Two leaf chains pull up the inner tube of a lifting column. Please design the plate at the tube's foot that they pull on.

All positions are from the tube's axis, x first. The steel tube is 80 × 100 mm with a 6 mm wall, and the plate sits across its lower end. Each chain ends in a straight M8 anchor, at (±64, +40), with its nuts below. The chains' other strands run past at (±64, −40); keep 8 mm free around each strand's middle. The plate travels inside a larger tube with a clear inside of 148 × 108. When lowered, a nut of 50 mm diameter comes up through the plate on the axis.

Each chain pulls 2.15 kN at the lift's rated force; if one goes slack, the other takes 4.3 kN. It works dry, behind a bellows. 40 a year.

The anchors lie 24 mm outside the tube's wall, so the plate works as two short cantilevers. I choose 12 mm S355, laser-cut and welded to the tube. With one chain carrying everything, 4,300 × 24 = 103 N m. Counting only 40 mm of width, the stress is 103,000 / (40 × 12² / 6) = 107 MPa, under a third of yield.

The outline is 144 × 102 mm, which leaves 2 and 3 mm to the outer tube. Two corners are notched for the passing strands, 10 mm from their middles on one side and 11 on the other. The notches start at x = 54, outside the tube, so the welded seat stays whole.

A 56 mm hole lets the 50 mm nut through with 3 mm all round. The anchor holes are 8.4 mm, drilled after cutting. The pull is straight along each anchor, so its thread sees no bending.

CAD program (CadQuery, mm):

```python
"""Anchor plate."""

import cadquery as cq

WALL = 6
PLATE_T = 12
INNER_H = 100
MIDDLE_W = 160
CHAIN_X = 64
SHEAVE_R = 40
ANCHOR_HOLE = 8.4

MOVING_ANCHORS = [(x, SHEAVE_R) for x in (CHAIN_X, -CHAIN_X)]  # each on its strand's line

w = MIDDLE_W - 2 * WALL - 4

# the chains' fixed strands pass here
notches = (
    cq.Workplane("XY")
    .pushPoints([(w / 2, -INNER_H / 2), (-w / 2, -INNER_H / 2)])
    .rect(w - 2 * CHAIN_X + 20, INNER_H - 2 * SHEAVE_R + 22)
    .extrude(PLATE_T)
    .edges("|Z")
    .fillet(6)
)

plate = (
    cq.Workplane("XY")
    .rect(w, INNER_H + 2)
    .extrude(PLATE_T)
    .edges("|Z")
    .fillet(6)
    .cut(notches)
    .faces(">Z")
    .workplane(origin=(0, 0, PLATE_T))
    .hole(2 * 28)
    .faces(">Z")
    .workplane(origin=(0, 0, PLATE_T))
    .pushPoints(MOVING_ANCHORS)
    .hole(ANCHOR_HOLE)
)

result = plate
```
